Three live bars lie in an open trough in a plastic base. This part closes the trough from the front and forms two sockets for starter connectors. Measure heights from the base's bottom edge, depths back from its front face, widths from its middle.

- The bars are 2 thick at heights 80, 92 and 104, front edges at depth 15. They must not lift out.
- Six upright conductors, 1.5 thick, run at depth 2 to 9 up to height 123.6. They stand at ±22.5 and 7.6 either side of each. In a 17 kA fault they push each other sideways.
- Each carries a pair of sprung contacts, 7 high, reaching 12.5 in front of the base's face.
- Connector blades 1.2 thick enter from the front. A test finger must not touch metal (IP20).
- The base offers a screw hole at middle, height 110, and two from behind at ±22.5, height 73.2.
- Two plates of the base, 24 wide at ±22.5 and up to height 128, shut the sockets from behind. Their front faces are at depth 14.2.
- The bars run on past both ends of this part. From ±33.8 outwards an end cover on the left and the infeed's lid on the right shut the trough. IP20 holds only with both on.
- 500 V, 6 kV impulse, up to +60 °C ambient.

The cover has to insulate, guide and hold down at once, so it is one injection moulding in flame-retardant glass-filled nylon. Long cores from the back form the socket channels, 6.4 wide, which leaves 1.2 walls between poles at 7.6 pitch.

In each mouth two cheeks leave a 1.7 slot. It widens towards the front, so it leads a 1.2 blade in but shuts a finger out. The hoods are 24 wide and stand 24.5 in front of the base, well beyond the contacts.

Behind the 1.5 plate, fingers at ±7.5 end 0.1 in front of each bar and keep it seated. Combs at height 99, with 2.2 slots, brace the two longer conductors of each socket against fault forces. Skirts beside the hoods lap the seams with the base, so there is no straight path to live metal.

One screw goes in from the front. Two bosses take the screws from behind, out of reach once the base is mounted.

The model, in FreeCAD:

```python
"""Bar cover."""

import math
import FreeCAD as App
import Part
from FreeCAD import Vector

DRAFT = 0.5
WALL = 1.5
RIB = 1.2
PLAY = 0.1
PAST = 3
HALF = 45
HEIGHT = 113.5
PLATE = 2
SLOT = 22.5
SLOTS = (-SLOT, SLOT)
TROUGH_Z = (72, 112)
TROUGH_FLOOR = 25
SEAT_X = (7.5, 33)
SILL_X = 34.9
SILL_Z = 73
TOP_SCREW, BACK_SCREW, PILOT, CLEAR = (8, 110), (22, 73.2), 2.5, 3.4  # y under the head, z
RAIL_Z = 30.7
RAIL_W = 35
LIP = 1.8
LIP_Z = RAIL_Z + RAIL_W - LIP
HOOK_X = [(4, 16), (29.5, 41.5)]
HOOK_Z = (62.5, 69.7)
HOOD_W = 24
HOOD_Z = (116, 128)
HOOD_Y = (-24.5, 14.2)
HOOD_R = 0.8
POLE, CHANNEL_W, FIN_Z, ROOF_Y, GROOVE_Y, GROOVE_Z, CHEEK_Y = 7.6, 6.4, 126.5, -12.8, -9.5, 125.4, -19.7
POLES = (-POLE, 0, POLE)
CHANNELS = [(-POLE, 126.6), (0, 124.3), (POLE, 126.6)]  # x, ceiling
SKIRT_Z, COMB_Y, COMB_Z = 106.2, 5.5, 99
END_WALL_X = (32.3, 33.5)
BAR_Z = (104, 92, 80)
BAR_W = 10
BAR_Y = TROUGH_FLOOR - BAR_W
BRANCH_TOP = 123.6
BRANCH_ROOM = 2.2


def narrowing(y, to, angle=DRAFT):
    return abs(to - y) * math.tan(math.radians(angle))


def rect(x0, x1, z0, z1, y, to, angle=DRAFT):
    """Extrudes a rectangle from y as far as another y, narrowing by the draft."""
    x0, x1 = sorted((x0, x1))
    d = narrowing(y, to, angle)
    if to > y:
        return Part.makeWedge(x0, y, z0, z0 + d, x0 + d, x1, to, z1, z1 - d, x1 - d)
    return Part.makeWedge(x0 + d, to, z0 + d, z0, x0, x1 - d, y, z1 - d, z1, x1)


def span(middle, width):
    return middle - width / 2, middle + width / 2


def disc(x, z, d, y, to):
    """Extrudes a disc from y as far as another y, narrowing by the draft."""
    return Part.makeCone(d / 2, d / 2 - narrowing(y, to), abs(to - y), Vector(x, y, z), Vector(0, to - y, 0))


def screw_pocket(r, top, y, to):
    """Half round below the top screw's axis, straight above it."""
    z = TOP_SCREW[1]
    d = narrowing(y, to)
    below = Part.makeBox(20, 20, 10, Vector(-10, -5, z - 10))
    straight = Part.makeWedge(-r, y, z, z, d - r, r, to, top, top - d, r - d)
    return disc(0, z, 2 * r, y, to).common(below).fuse(straight)


def both_sides(shapes):
    return shapes + [s.mirror(Vector(0, 0, 0), Vector(1, 0, 0)) for s in shapes]


def at_slots(shapes):
    return [s.translated(Vector(x, 0, 0)) for x in SLOTS for s in shapes]


def hood_outline(y, inset):
    x = HOOD_W / 2 - inset
    z0 = HEIGHT - 0.3 + inset
    z1 = HOOD_Z[1] - inset
    r = HOOD_R - inset
    k = r * (1 - math.sqrt(0.5))
    curves = [
        Part.LineSegment(Vector(-x, y, z0), Vector(x, y, z0)),
        Part.LineSegment(Vector(x, y, z0), Vector(x, y, z1 - r)),
        Part.Arc(Vector(x, y, z1 - r), Vector(x - k, y, z1 - k), Vector(x - r, y, z1)),
        Part.LineSegment(Vector(x - r, y, z1), Vector(r - x, y, z1)),
        Part.Arc(Vector(r - x, y, z1), Vector(k - x, y, z1 - k), Vector(-x, y, z1 - r)),
        Part.LineSegment(Vector(-x, y, z1 - r), Vector(-x, y, z0)),
    ]
    return Part.Wire([c.toShape() for c in curves])


def cover_rear_pockets():
    """The hoods' channels and top grooves, sunk from the back."""
    pockets = at_slots([rect(*span(x, CHANNEL_W), HOOD_Z[0], top, HOOD_Y[1], ROOF_Y) for x, top in CHANNELS])
    limit = END_WALL_X[0] + 0.15
    for slot in SLOTS:
        for pole in POLES:
            x0, x1 = span(slot + pole, CHANNEL_W)
            pockets.append(rect(max(x0, -limit), min(x1, limit), TROUGH_Z[1] - 1, BRANCH_TOP, HOOD_Y[1], WALL))
    pockets += at_slots([  # hollows of the cheeks
        rect(x + side * 2.1, x + side * 2.95, HOOD_Z[0] + 0.8, BRANCH_TOP - RIB, ROOF_Y, ROOF_Y - 2.5)
        for x in POLES for side in (-1, 1)
    ])
    pockets += at_slots([rect(-3.4, 3.4, GROOVE_Z, HOOD_Z[1] + PAST, HOOD_Y[1], GROOVE_Y)])
    return pockets


# hoods
hood = Part.makeLoft([hood_outline(HOOD_Y[1], 0), hood_outline(HOOD_Y[0], narrowing(*HOOD_Y))], True, True)
left, right = at_slots([hood])
cover = left.fuse(right)

# side outline of the fins
corners = [(ROOF_Y, FIN_Z), (ROOF_Y, 130), (-30, 130), (-30, 112), (-18.5, 112), (HOOD_Y[0], 114.7), (HOOD_Y[0], FIN_Z - 0.15)]
outline = Part.makePolygon([Vector(-HALF, y, z) for y, z in corners + corners[:1]])
outside = Part.Face(outline).extrude(Vector(2 * HALF, 0, 0))
tip = Vector(0, HOOD_Y[0], FIN_Z - 0.15)
outside = outside.makeFillet(1.5, [e for e in outside.Edges if e.CenterOfMass.distanceToPoint(tip) < 0.01])
cover = cover.cut(outside)

# socket mouths, hollow under them
mouths = [rect(*span(0, HOOD_W - 2.9), HEIGHT - 1, HOOD_Z[0] - 1.1, HOOD_Y[0], ROOF_Y)]
mouths += [rect(*span(x, CHANNEL_W - 0.5), HOOD_Z[0] + 0.3, HOOD_Z[1], HOOD_Y[0], ROOF_Y) for x in POLES]
cover = cover.cut(at_slots(mouths))

# slit for the connector's latch
cover = cover.cut(at_slots([rect(-2.9, 2.9, GROOVE_Z + 0.25, FIN_Z + 0.2, ROOF_Y, GROOVE_Y)]))

# cheeks lead the blades in and keep fingers out
cheeks = [(-POLE - 4, -POLE - 0.85), (-POLE + 0.85, -0.85), (0.85, POLE - 0.85), (POLE + 0.85, POLE + 4)]
cover = cover.fuse(at_slots([
    rect(x0, x1, HOOD_Z[0] - 0.6, BRANCH_TOP + 0.2, ROOF_Y, CHEEK_Y, angle=4) for x0, x1 in cheeks
]))

# plate and its tongue
sill = SILL_X - PLAY
tongue = HOOK_X[0][0] - PLAY
cover = cover.fuse([
    rect(-END_WALL_X[1], END_WALL_X[1], HOOK_Z[1] + PLAY, HEIGHT, WALL, 0),
    rect(-sill, sill, HOOK_Z[1] + PLAY, SILL_Z, WALL, 0),
    rect(-tongue, tongue, LIP_Z - 0.15, HEIGHT, WALL, 0),
])

# top wall between the hoods
cover = cover.fuse(rect(HOOD_W / 2 - SLOT - 0.5, SLOT - HOOD_W / 2 + 0.5, TROUGH_Z[1] - 1, HEIGHT + 0.07,
                        TOP_SCREW[0] + WALL, WALL))
cover = cover.cut(
    [rect(-HALF, HALF, 100, TROUGH_Z[1] + 0.2, HOOD_Y[1], WALL)]
    + at_slots([rect(*span(0, HOOD_W + 0.2), 100, HEIGHT, HOOD_Y[1], WALL)])
)

# end walls, ribs between the branches, screw pocket
walls = [rect(*END_WALL_X, SILL_Z, SKIRT_Z + 1, WALL, TOP_SCREW[0] + WALL)]
for side in (-1, 1):
    walls.append(rect(SLOT + side * 3.1, SLOT + side * 4.5, 78.5, HEIGHT + 1, WALL, TOP_SCREW[0] + WALL))
cover = cover.fuse(both_sides(walls) + [screw_pocket(4.8, HEIGHT - 0.5, WALL, TOP_SCREW[0] + WALL)])

# skirts lap the seams beside the hoods
cover = cover.fuse(both_sides([
    rect(*END_WALL_X, SKIRT_Z, HEIGHT + 1, WALL, HOOD_Y[1]),
    rect(SLOT - HOOD_W / 2 - 0.2, SLOT - POLE - CHANNEL_W / 2, SKIRT_Z, HEIGHT + 0.2, WALL, HOOD_Y[1]),
]))

# combs brace the two long branches against a short circuit
room = BRANCH_ROOM / 2
combs = [(-POLE / 2, -room), (room, POLE - room), (POLE + room, POLE + 3)]
cover = cover.fuse(at_slots([rect(x0, x1, *span(COMB_Z, WALL), WALL, COMB_Y) for x0, x1 in combs]))

# fingers that hold the bars down
cover = cover.fuse(both_sides([
    rect(*span(SEAT_X[0], WALL), *span(z, 5), WALL, BAR_Y - PLAY) for z in BAR_Z
]))

# bosses of the back screws
cover = cover.fuse(at_slots([disc(0, BACK_SCREW[1], 6.2, WALL, BACK_SCREW[0] - PLATE)]))
cover = cover.cut(at_slots([disc(0, BACK_SCREW[1], PILOT, BACK_SCREW[0], PLATE)]))

cover = cover.cut(screw_pocket(3.5, TOP_SCREW[1] + 6, 0, TOP_SCREW[0]))
cover = cover.cut(disc(0, TOP_SCREW[1], CLEAR, TOP_SCREW[0], HOOD_Y[1]))
cover = cover.cut(cover_rear_pockets())

result = cover.removeSplitter()
Part.show(result)
```
